This shaft carries a small underwater arm and turns it up and down. Distances y run along it from the turret's slew axis.

It runs in two polymer bushes of 6 mm bore, whose outer flange faces stand at y = 17 and 37. A collar of 6 mm bore with a set screw sits from y = 6 to 16.9. Beyond the bushes a stop finger, a driven wheel, a flange and the arm's saddle follow in that order, from about y = 37 to 80.5. All must turn with the shaft without slip; their holes will be cut to suit, in hubs of 13 mm.

The drive slips at 0.95 N m. At worst the arm adds 10 N across the shaft at y = 92 and a bending moment of 0.78 N m, and the wheel's teeth 44 N at y = 44. Fresh water; one a year.

Four parts must turn with the shaft, so I start from stainless hexagon bar, 7 mm across flats, and leave it as it is from y = 37.1 to 80. No keys or pins are needed, and the corners, 8.1 mm across, leave a good wall in a 13 mm hub.

From y = 6 to 37.1 the bar is turned to 5.96 mm, which runs in the bushes with 0.04 mm of play. The step where the hexagon begins bears on one bush flange and the collar on the other, with 0.2 mm of end play in all.

The torque passes from wheel to arm within the hexagon, so the journal only bends. At the outer bush the loads, added straight, make 10 x 59 + 44 x 11 + 780 = 1,850 N mm. On 5.96 mm that is 89 MPa, well below the steel's yield of about 205 MPa.

The model, in CadQuery:

```python
"""Shoulder shaft. It lies along z, which is the brief's y: z = 0 is the turret's slew axis."""

import math
import cadquery as cq

RUN = 0.04
END_PLAY = 0.2
BUSH_FLANGE = 1
TURRET_Y = (-19.5, 18)
BLOCK_L = 18
SHAFT_D = 6
SHAFT_HEX = 7
SHAFT_Y = (6, 80)
HEX_Y = TURRET_Y[1] + BLOCK_L + BUSH_FLANGE + END_PLAY / 2

journal = (
    cq.Workplane("XY", origin=(0, 0, SHAFT_Y[0]))
    .circle((SHAFT_D - RUN) / 2)
    .extrude(HEX_Y - SHAFT_Y[0])
    .faces("<Z")
    .edges()
    .chamfer(0.5)
)

hexagon = (
    cq.Workplane("XY", origin=(0, 0, HEX_Y))
    .polygon(6, SHAFT_HEX / math.cos(math.pi / 6))
    .extrude(SHAFT_Y[1] - HEX_Y)
)

result = journal.union(hexagon)
```
